A prosthetic hand needs a skin for its thumb that wipes clean and grips. It is one section of a glove, 12 a year.

The thumb is a smooth oval, measured from its hinge: 27 x 20 mm at 40 mm, 18 x 17 at 78 mm, with a round tip at 103.5. Up to about 50 mm its side towards the fingers is cut flat, 3.6 mm from the hinge's axis, so at 40 mm the thumb itself fills only 24 of the 27 mm. The skin alone completes the oval there, and folds in a key grip. It bends 70° at the hinge, and its base swings 125° round the palm's edge. That base is a mechanism about 37 mm long and 20 thick, with loose leads beside it. The skin must cover it without rubbing or pulling tight. On the palm the section is bonded to the next one, which is already in place. A nail is screwed through the skin 88 mm from the hinge, with a 2 mm screw. The motors are small, so the skin must bend easily.

Silicone wipes clean, grips well and stretches enough to roll on over the tip. I keep it 1.2 mm thick so that it costs the motors little to bend.

Over the thumb it follows the oval exactly. Beyond 50 mm, where the thumb pinches, that leaves no slack to slide; beside the flat it stands hollow, 3 mm off the thumb at 40 mm. At the base it leaves the thumb's shape and widens into a hollow web, so mechanism and leads move underneath it. With the thumb out to the side, a plain web has about 25 mm of free skin on its back, from the palm's edge to the solid thumb, and at 125° those two are about 60 mm apart. It would be 35 mm short, pull tight over the mechanism and load the motor. So four folds cross the back, each 5 mm deep: they add about 40 mm, which leaves about 5 mm of slack. They run round onto both sides, and their flanks are only 0.9 mm thick, to open easily. Dirt can settle between them, but with the thumb across the palm they open for wiping. The web's edge is shaped to the palm section's outer surface, which gives the adhesive a close seam and keeps dirt out.

Three low ribs, 2 mm wide and 0.7 high, cross the outside at 22, 27 and 32 mm from the hinge. A hole of 2.4 mm passes the nail's screw, and the nail covers it.

The section is pressed round a mandrel. As a part of its own it strips off that core through the open web, which a whole glove in one piece would not.

CAD program (FreeCAD, mm):

```python
"""Glove thumb. Its web runs down onto the palm's skin, round the thumb's carrier and leads."""

import math
import FreeCAD as App
import Part
from FreeCAD import Vector

EASY = 0.1
CLEAR = {2: 2.4, 2.5: 2.9, 3: 3.4, 4: 4.5}
SMALL_SET = dict(m=0.5, teeth=28, d=7, bore=3, wall=-10.5, thrust=(8, 3.5), start=-3.8, end=3.7, nose=4.2, post=(5.05, 7.3), bush=4.5, face=4, boss=8, long=8.6, shaft=5)
WRIST_ROWS = [(-53, -33.5, 33.5, -33.5, 33.5, 33), (-34, -38, 36, -31, 30, 27), (-15, -40.5, 38, -28, 25, 19), (4, -38, 35, -26, 22, 15), (23, -33, 38, -19, 21.8, 6)]
PALM_ROWS = [(7, -35, 53.5, -20, 18, 7), (26, -35, 56, -20, 24, 7), (48, -35, 55.5, -20, 24, 7), (70, -31, 55.5, -20, 16, 7), (91.5, -24.5, 56.5, -20, 11.5, 7)]
THUMB_ROWS = [(-31, -26, -16, -5, 5), (-19, -26, 1, -11, 11), (0, -23.5, 15, -14, 14), (20, -22, 13, -12, 12), (40, -20.5, 6.5, -10, 10), (60, -19, 2.5, -9, 9),
              (78, -15.5, 2.5, -8.5, 8.5), (90, -13, 3.5, -7.5, 7.5), (98, -10.5, 3.5, -6, 6), (102, -7.5, 2, -4, 4), (103.5, -5, 0, -2, 2)]
WEB_ROWS = [(-6, 18, 38, 6, 21, 6), (6, 11, 44, -2, 27, 7), (19, 8, 50, -7, 29, 9), (33, 6, 58, -8, 29.5, 11), (46, 9, 49, -4, 28, 11), (60, 20, 42, 8, 22, 5)]  # the glove's web, outward from the palm
THUMB_FOLDS = (22, 27, 32)
WEB_FOLDS, WEB_FOLD_H, WEB_FOLD_TOP = (37.4, 41.9, 46.4, 50.9), 5, 8  # bellows across the web's back, outward from the palm
FOLD_W, FOLD_WALL = 3.2, 0.9
SKIN = 1.2
THUMB_AT = (27, -27, 15.5)
THUMB_OUT = 18
CARRIER_HALF = 9
POST_T = 3.8
HOOD_R = 9.3
POSE_THUMB = -3 * 360 / SMALL_SET["teeth"]  # whole teeth of the wheel


def across(along, at):
    """The placement of a plane square to an axis: (x, y) along Z, (y, z) along X."""
    if along == "X":
        return App.Placement(Vector(at, 0, 0), App.Rotation(Vector(1, 1, 1), 120))
    return App.Placement(Vector(0, 0, at), App.Rotation())


def polar(r, angle):
    return r * math.cos(math.radians(angle)), r * math.sin(math.radians(angle))


def circle(pcd, count, start=0):
    return [polar(pcd / 2, start + k * 360 / count) for k in range(count)]


def rect(u0, u1, v0, v1, r=0):
    return [(u0, v0, r), (u1, v0, r), (u1, v1, r), (u0, v1, r)]


def rounded(outline):
    """A wire through corners (u, v) or (u, v, radius), counterclockwise."""
    corners, bends = [Vector(p[0], p[1], 0) for p in outline], []
    for k, (p, here) in enumerate(zip(outline, corners)):
        r = p[2] if len(p) > 2 else 0
        if not r:
            bends.append([here])
            continue
        back = (corners[k - 1] - here).normalize()
        on = (corners[(k + 1) % len(corners)] - here).normalize()
        half = back.getAngle(on) / 2
        middle = (back + on).normalize()
        bends.append([here + back * (r / math.tan(half)), here + middle * (r / math.sin(half) - r), here + on * (r / math.tan(half))])
    edges = []
    for bend, following in zip(bends, bends[1:] + bends[:1]):
        edges.append(Part.LineSegment(bend[-1], following[0]).toShape())
        if len(following) > 1:
            edges.append(Part.Arc(*following).toShape())
    return Part.Wire(edges)


def prism(outline, start, end, along="Z"):
    solid = Part.Face(rounded(outline)).extrude(Vector(0, 0, end - start))
    return solid.transformed(across(along, start).toMatrix())


def lofted(rows, grow=0.0, past=(0, 0)):
    """A smooth body along X through rows (x, y0, y1, z0, z1, corner radius), grown all round and past its ends. A row without a radius is a full oval."""
    sections = []
    for k, (x, y0, y1, z0, z1, *corner) in enumerate(rows):
        wide, high = y1 - y0 + 2 * grow, z1 - z0 + 2 * grow
        plane = across("X", x - past[0] * (k == 0) + past[1] * (k == len(rows) - 1))
        if corner:
            wire = rounded(rect(y0 - grow, y1 + grow, z0 - grow, z1 + grow, corner[0] + grow))
        else:
            points = [Vector((y0 + y1) / 2 + u * wide * (1 + 0.07 * (i % 2)), (z0 + z1) / 2 + v * high * (1 + 0.07 * (i % 2)), 0)
                      for i, (u, v) in enumerate(circle(1, 8, 180))]
            curve = Part.BSplineCurve()
            curve.interpolate(Points=points, PeriodicFlag=True)
            wire = Part.Wire([curve.toShape()])
        sections.append(wire.transformed(plane.toMatrix()))
    return Part.makeLoft(sections, True, False, False, 8)


POST_END = CARRIER_HALF + 0.2 + POST_T
THUMB_WHEEL = POST_END + 0.2 + SMALL_SET["long"] / 2
GUARD_ENDS = (POST_END + 1, THUMB_WHEEL + 5.8)


def palm_mouth(inset=0.0):
    return prism([(-10, -50), (22 - inset, -50), (22 - inset, 41 - inset, 12 - inset), (-10, 41 - inset)], -40, 40)


def guard_outline(r, foot):
    return [(-r, foot), (r, foot), (r, r, r - 0.1), (-r, r, r - 0.1)]


THUMB_NAIL = (88, -6)


def palm_form(grow):
    (x, y, z), room = THUMB_AT, grow + EASY
    form = lofted(PALM_ROWS, grow, (grow, 0)).cut(palm_mouth(grow))
    form = form.fuse(lofted(WRIST_ROWS, grow))
    guard = prism([(y + u, z + v, *r) for u, v, *r in guard_outline(HOOD_R + room, -z - room)], x + GUARD_ENDS[0] - room, x + GUARD_ENDS[1] + room, "X")  # over the thumb's guard, inside the web
    return form.fuse(guard)


def seen_from_thumb(shape, turn=0):
    """A shape of the palm's, turned about Z, in the thumb's coordinates."""
    x, y, z = THUMB_AT
    thumb = App.Placement(Vector(x, y - THUMB_OUT, z), App.Rotation(Vector(0, 0, 1), POSE_THUMB))
    turned = App.Placement(Vector(0, 0, 0), App.Rotation(Vector(0, 0, 1), turn))
    return shape.transformed((thumb.inverse() * turned).toMatrix())


def thumb_form(grow):
    web = lofted(WEB_ROWS, grow, (grow, grow))
    return lofted(THUMB_ROWS, grow, (grow, grow)).fuse(seen_from_thumb(web, -90))


def web_folds(grow, inset):
    """They unfold by 40 when the thumb swings over the palm, and slant a little to clear the wrist's skin."""
    web = lofted(WEB_ROWS, grow + WEB_FOLD_H)
    folds = []
    for x in WEB_FOLDS:
        outline = [(x + 3 + inset, -5), (x + 3 + FOLD_W - inset, -5), (x + FOLD_W - inset, 70), (x + inset, 70)]
        fold = web.common(prism(outline, -40, WEB_FOLD_TOP - inset))
        folds.append(seen_from_thumb(fold, -90))
    return folds


outside, inside, palm = thumb_form(SKIN), thumb_form(0), seen_from_thumb(palm_form(SKIN))
ridges, grooves = web_folds(SKIN, 0), web_folds(0, FOLD_WALL)
thumb = lofted(THUMB_ROWS, SKIN + 0.7)
rings = [thumb.common(prism(rect(x - 1, x + 1, -40, 40), -30, 30)) for x in THUMB_FOLDS]
glove = outside.fuse(rings + ridges)
glove = glove.cut([inside, *grooves, palm])
glove = glove.cut(Part.makeCylinder(CLEAR[2] / 2, 20, Vector(*THUMB_NAIL, 0)))

result = glove
Part.show(result)
```
